Design the flange that joins a robot's round pedestal to its platform. The pedestal is a steel tube, 508 mm outside and 492 inside, and the flange is welded inside its lower end, flush with the deck. The deck has eight M16 threads on a 320 mm circle about the tube's axis, the first at 22.5°. Their screws go in from above, through a 370 mm opening at the top of the pedestal. An emergency stop tilts the joint with up to 5 kN m. 600 are made a year.

The flange carries the tilting moment from the tube's wall inward to the screws. The most loaded screw pulls with 4 × 5,000 / (8 × 0.32) = 7.8 kN, 86 mm inside the wall.

S235 plate, 25 thick, is enough. Even if the weld gives like a hinge, 7.8 kN × 86 mm bends the 108 mm of plate left between two holes with 60 N/mm².

The outline is 490 across, which leaves a gap of 1 mm all round that the fillet weld bridges. At 492, the same as the tube's bore, there would be no clearance, and a tube that is slightly tight or out of round wouldn't take the ring. The bore of 270 takes out about 11 kg and leaves 16 mm of plate inside each screw hole. The holes are 18 mm, between the medium and the coarse clearance for M16. Their heads, 24 across, lie within the 370 mm opening, so a straight key reaches them.

The ring is laser-cut, and the eight holes are drilled in a jig so that they match the deck.

The model, in FreeCAD:

```python
"""Pedestal low ring."""

import math
import FreeCAD as App
import Part
from FreeCAD import Vector

M16_CLEAR = 18
PEDESTAL_D = 508
PEDESTAL_T = 8
RING_T = 25
LOW_RING_BORE = 270
LOW_RING_PCD = 320
LOW_RING_GAP = 1  # all round, to the tube's bore; the fillet weld bridges it


def polar(r, angle):
    return r * math.cos(math.radians(angle)), r * math.sin(math.radians(angle))


def circle_of(d, count, start=0):
    return [polar(d / 2, start + 360 * k / count) for k in range(count)]


LOW_RING_HOLES = circle_of(LOW_RING_PCD, 8, 22.5)

ring = Part.makeCylinder(PEDESTAL_D / 2 - PEDESTAL_T - LOW_RING_GAP, RING_T)
ring = ring.cut(Part.makeCylinder(LOW_RING_BORE / 2, RING_T))
for x, y in LOW_RING_HOLES:
    ring = ring.cut(Part.makeCylinder(M16_CLEAR / 2, RING_T, Vector(x, y, 0)))

result = ring
Part.show(result)
```
